- Holds the trailing roller of an 85 g two-wheeled robot behind its 3 mm plywood body. One each, 50 a year.
- Datum: centre of a 1.5 mm cross rod in the body; sizes in mm, rearward and down.
- The body's rear edge is 1.8 rearward of the rod. Lower down a heel stands out to 3.7 rearward, from 1.8 to 6.5 down.
- A tenon on the heel, 3 wide and 2.4 high, is centred 4.2 down and sticks out 1.2.
- Roller axis: 2 rearward, 18 down. The roller is 8 across; its hub is 4.7 long and turns on a 1 mm pin that the arm must grip.
- Loads: 0.42 N upward from the floor, and a 2 N sideways pull by hand at the roller.
- The arm must not swing or sit crooked. Dry use, bare hands.

A channel folded from one 0.6 mm steel blank carries the rod and roller between two cheeks, with no press tool. It is zinc plated against damp hands.

The channel is 6.4 mm wide outside and 5.2 inside, which leaves the roller's hub 0.5 mm of play. The web lies flat on the heel, and a slot of 3.3 × 2.55 mm takes the tenon. That centres the arm and stops it turning about the rod. The rod's holes are 1.55 mm, for a sliding fit. Slot and rod alone would leave the arm about 1° of swing, so glue at the tenon and the rod takes up the play.

The pin's holes are 0.95 mm, gauged to +0.02, so the 1 mm pin stays put by its press fit alone.

The web's folded part ends 12.2 mm down, above the roller. Below it each cheek stands alone for 5.8 mm to the pin. The sideways pull gives each 1 N × 5.8 mm on a section about 4.2 mm wide, or roughly 23 MPa. A small hole and a short lip finish the web.

The model, in CadQuery:

```python
"""Tail arm. Folded channel: the web lies on z = 0, y runs up to the rod.

The origin is on the web's rear face, level with the rod, whose centre is at z = 4.3; z runs forward.
ROD_AT, ROLLER_AT and ARM_BACK count from the wheels' axle, rearward and up."""

from math import asin, atan2, cos, degrees, hypot, radians, sin, sqrt
import cadquery as cq


def polar(r, angle, centre=(0, 0)):
    return (centre[0] + r * cos(radians(angle)), centre[1] + r * sin(radians(angle)))


def tangent(a, ra, b, rb):
    """Ends of the line that touches circles a and b on the left of the way from a to b."""
    heading = degrees(atan2(b[1] - a[1], b[0] - a[0]))
    normal = heading + 90 - degrees(asin((ra - rb) / hypot(b[0] - a[0], b[1] - a[1])))
    return polar(ra, normal, a), polar(rb, normal, b)


PLY = 3
GLUE_PLAY = 0.05
ROD_AT = (90.5, -4.5)
ROLLER_AT = (92.5, -22.5)
PIN_HOLE = 0.95
ROD_D = 1.5
ARM_T, ARM_R, ARM_W = 0.6, 0.4, 6.4
ARM_BACK = 94.8
ARM_TOP_R, ARM_FOOT_R, ARM_SHOULDER = 1.6, 2.7, -1.5
WEB_TOP, WEB_BOTTOM = -6.5, -12.2  # from the rod; the cheeks step in where the web's bends end
WEB_HOLE_D, WEB_HOLE_AT = 1, -10.5
LIP_W, LIP_L = 4, 3
HEEL_TOP = -1.8
TENON_AT = -4.2
TENON_H = 2.4
MORTISE_W, MORTISE_H, YOKE_W = PLY + 0.3, TENON_H + 0.15, 5
ARM_ROD = (0, ARM_BACK - ROD_AT[0])  # along the arm, and out from the web's back
ARM_PIN = (ROLLER_AT[1] - ROD_AT[1], ARM_BACK - ROLLER_AT[0])

bend = ARM_T + ARM_R


def arm_cheek(x):
    """One cheek of the tail arm beyond its bend, from x towards +x."""
    foot_top, rod_top = tangent(ARM_PIN, ARM_FOOT_R, ARM_ROD, ARM_TOP_R)
    rod_bottom, shoulder = tangent(ARM_ROD, ARM_TOP_R, (ARM_SHOULDER, bend), 0)
    foot_end = (ARM_PIN[0] + sqrt(ARM_FOOT_R**2 - (ARM_PIN[1] - bend) ** 2), bend)
    return (
        cq.Workplane("YZ", origin=(x, 0, 0))
        .moveTo(*rod_top)
        .lineTo(*foot_top)
        .threePointArc(polar(ARM_FOOT_R, 225, ARM_PIN), foot_end)
        .lineTo(*shoulder)
        .lineTo(*rod_bottom)
        .threePointArc(polar(ARM_TOP_R, 0, ARM_ROD), rod_top)
        .close()
        .extrude(ARM_T)
    )


def arm_web():
    """The web between the cheeks, with the bends at both its sides."""
    half = ARM_W / 2
    flat = half - bend
    left, right = (-flat, bend), (flat, bend)
    return (
        cq.Workplane("XZ", origin=(0, WEB_TOP, 0))
        .moveTo(-half, bend)
        .threePointArc(polar(bend, 225, left), (-flat, 0))
        .lineTo(flat, 0)
        .threePointArc(polar(bend, 315, right), (half, bend))
        .lineTo(half - ARM_T, bend)
        .threePointArc(polar(ARM_R, 315, right), (flat, ARM_T))
        .lineTo(-flat, ARM_T)
        .threePointArc(polar(ARM_R, 225, left), (ARM_T - half, bend))
        .close()
        .extrude(WEB_TOP - WEB_BOTTOM)
    )


def arm_lip():
    """The lip over the roller, folded up from the web's lower end."""
    middle = (WEB_TOP + WEB_BOTTOM) / 2
    centre = (WEB_BOTTOM, bend)
    return (
        cq.Workplane("YZ", origin=(-LIP_W / 2, 0, 0))
        .moveTo(middle, 0)
        .lineTo(WEB_BOTTOM, 0)
        .threePointArc(polar(bend, 225, centre), (WEB_BOTTOM - bend, bend))
        .lineTo(WEB_BOTTOM - bend, LIP_L)
        .lineTo(WEB_BOTTOM - ARM_R, LIP_L)
        .lineTo(WEB_BOTTOM - ARM_R, bend)
        .threePointArc(polar(ARM_R, 225, centre), (WEB_BOTTOM, ARM_T))
        .lineTo(middle, ARM_T)
        .close()
        .extrude(LIP_W)
    )


def arm_yoke():
    """The web above its bends, with the mortise for the body's tenon."""
    return (
        cq.Workplane("XY")
        .moveTo(0, (HEEL_TOP + WEB_TOP) / 2)
        .rect(ARM_W - 2 * bend, HEEL_TOP - WEB_TOP)
        .extrude(ARM_T)
        .moveTo(0, (HEEL_TOP + WEB_TOP + ARM_T) / 2)
        .rect(YOKE_W, HEEL_TOP - WEB_TOP - ARM_T)
        .extrude(ARM_T)
        .moveTo(0, TENON_AT)
        .rect(MORTISE_W, MORTISE_H)
        .cutBlind(ARM_T)
    )


arm = (
    arm_web()
    .union(arm_cheek(-ARM_W / 2))
    .union(arm_cheek(ARM_W / 2 - ARM_T))
    .union(arm_lip())
    .union(arm_yoke())
)
arm = arm.cut(cq.Workplane("XY").moveTo(0, WEB_HOLE_AT).circle(WEB_HOLE_D / 2).extrude(ARM_W, both=True))
for centre, d in ((ARM_ROD, ROD_D + GLUE_PLAY), (ARM_PIN, PIN_HOLE)):
    arm = arm.cut(cq.Workplane("YZ").moveTo(*centre).circle(d / 2).extrude(ARM_W, both=True))

result = arm
```
